The upper control of a microscope stage moves the specimen front to back and turns with about 45 N·mm, or 0.8 N·m when forced. It is pressed on a dial's knurled aluminium spigot, 21.04 mm in diameter and 5.1 mm high, and rests on the dial's 26 mm face, the zero for heights. An M3 set screw in the spigot lies on a radius at 2.6 mm; it is fitted and tightened after the control is on. A nut and shaft end in the middle reach 9.2 mm and must stay reachable from above. A removable cap closes the top: its face is 22 mm across and 1.2 mm thick, on a skirt 20.9 mm in diameter and 2.5 mm deep. Indoor use, damp wiping, 1,000 a year.

Access to the nut and set screw makes this a ring and not a solid knob. It is moulded in black ABS, 26 mm in diameter to meet the dial's face and 11 mm high, which keeps the shaft end below the cap. At that radius 45 N·mm takes 3.5 N.

The 21 mm bore runs through and is reamed at the seat for the press fit. A 3.2 mm hole, drilled at 2.6 mm height, passes the M3 screw and its key. At the top, a 22.3 mm recess 1.2 mm deep takes the cap flush. A notch 2 mm wide reaches 0.6 mm below the cap's rim, so a blade can lift it.

The outside tapers by 2.5° and has 16 flutes open at the top for release. Where a flute passes the recess, only about 0.7 mm of wall is left.

The model, in build123d:

```python
"""Small knob."""

from math import radians, tan
from build123d import *

SEAM = 0.15  # round the cap
X_POCKET_Z = 19.6
WASHER = (6.4, 12, 1)
SHIM = (6.06, 12, 0.5)
WAVE_H = 0.6
SLEEVE_Z = X_POCKET_Z + WASHER[2]
SLEEVE_H = 15.3
FRICTION_H = 2.5
STACK_H = WASHER[2] + SHIM[2] + WAVE_H
LOWER_DISC_Z = SLEEVE_Z + SLEEVE_H + STACK_H
UPPER_DISC_Z = LOWER_DISC_Z + 2 * FRICTION_H  # its top face
HUB_Z = UPPER_DISC_Z + STACK_H
HUB_T = 5
SET_SCREW_Z = HUB_Z + HUB_T / 2
GRIP_Z, GRIP_D, GRIP_BORE, GRIP_TAPER, GRIP_FLUTES, KNOB_TOP = 45, 26, 21, 2.5, 16, 56
FLUTE_D = 4
FLUTE_DEPTH = 0.6
FLUTE_END = 3
KEY_HOLE, NOTCH_W, NOTCH_H = 3.2, 2, 1.8  # for the hex key, and for a blade under the cap
CAP_D = 22
CAP_T = 1.2
UP = (Align.CENTER, Align.CENTER, Align.MIN)


def turned(profile):
    """A profile of (radius, height), revolved about z."""
    with BuildSketch(Plane.XZ) as section:
        Polygon(*profile, align=None)
    revolve(section.sketch, Axis.Z)


def flutes(radius, height, taper, count):
    """Round-ended grooves, open at the top of a tapered wall."""
    with BuildPart() as flute:
        Sphere(FLUTE_D / 2)
        Cylinder(FLUTE_D / 2, height, align=UP)
    place = Pos(radius + FLUTE_D / 2 - FLUTE_DEPTH, 0, 0) * Rot(0, -taper, 0) * Pos(0, 0, FLUTE_END)
    with PolarLocations(0, count):
        add(place * flute.part, mode=Mode.SUBTRACT)


drilled = True

r, bore, h, recess = GRIP_D / 2, GRIP_BORE / 2, KNOB_TOP - GRIP_Z, CAP_D / 2 + SEAM
with BuildPart() as knob:
    turned([(bore, 0), (r, 0), (r - h * tan(radians(GRIP_TAPER)), h), (recess + 0.05, h), (recess, h - CAP_T), (bore, h - CAP_T)])
    flutes(r, h, GRIP_TAPER, GRIP_FLUTES)
    with Locations((r, 0, h)):
        Box(r, NOTCH_W, 2 * NOTCH_H, mode=Mode.SUBTRACT)
    if drilled:
        with Locations(Location((r, 0, SET_SCREW_Z - GRIP_Z), (0, 90, 0))):
            Hole(KEY_HOLE / 2, r)

result = knob.part
```
